A cabinet stand has a front and a rear frame of 18 mm square stainless tube, 1.5 mm thick. This rail joins them at the corners, twice at floor level and twice at the top.

- Clear distance between the frames: 464 mm, face to face.
- Each end meets a flat, closed frame corner 18 mm wide. The rail's top and outer faces must be flush with the frame's.
- The two upper rails each carry one side of a loaded case, 390 N spread along the length.
- There are no diagonals, so the end joints must be rigid.
- All visible faces match the brushed frames. Indoor use with wet cleaning.
- Quantity: 600 a year.

Flush faces on an 18 mm frame call for the same 18 x 18 x 1.5 mm tube, in stainless 304 so that it welds and brushes like its neighbours. Taken as simply supported, the upper rail sees 390 x 464 / 8 = 22.6 Nm. That is 45 MPa on about 500 mm³, with 0.6 mm of sag; the welded ends reduce both.

The ends are sawn square at 464 mm, because they land on flat closed faces and a mitre would gain nothing. They are welded all round for stiffness, which seals the hollow. Hot gas would then blow through the last of the bead, so a 3 mm vent is drilled through one wall at mid-length. It faces the floor, out of sight.

The part in FreeCAD (millimetres):

```python
"""Side rail."""

import FreeCAD as App
import Part
from FreeCAD import Vector

DEPTH = 500
TUBE = 18
TUBE_R = 1
TUBE_WALL, VENT_D = 1.5, 3
SIDE_RAIL_L = DEPTH - 2 * TUBE


def centred_box(length, width, height):
    """A box centred on the origin."""
    return Part.makeBox(length, width, height, Vector(-length / 2, -width / 2, -height / 2))


def tube(length):
    """A tube along x."""
    outer = centred_box(length, TUBE, TUBE)
    long_edges = [e for e in outer.Edges if abs(e.tangentAt(e.FirstParameter).x) > 0.9]
    outer = outer.makeFillet(TUBE_R, long_edges)
    return outer.cut(centred_box(length, TUBE - 2 * TUBE_WALL, TUBE - 2 * TUBE_WALL))


rail = tube(SIDE_RAIL_L).cut(
    Part.makeCylinder(VENT_D / 2, TUBE_WALL, Vector(0, 0, -TUBE / 2))  # weld vent
)

result = rail
Part.show(result)
```
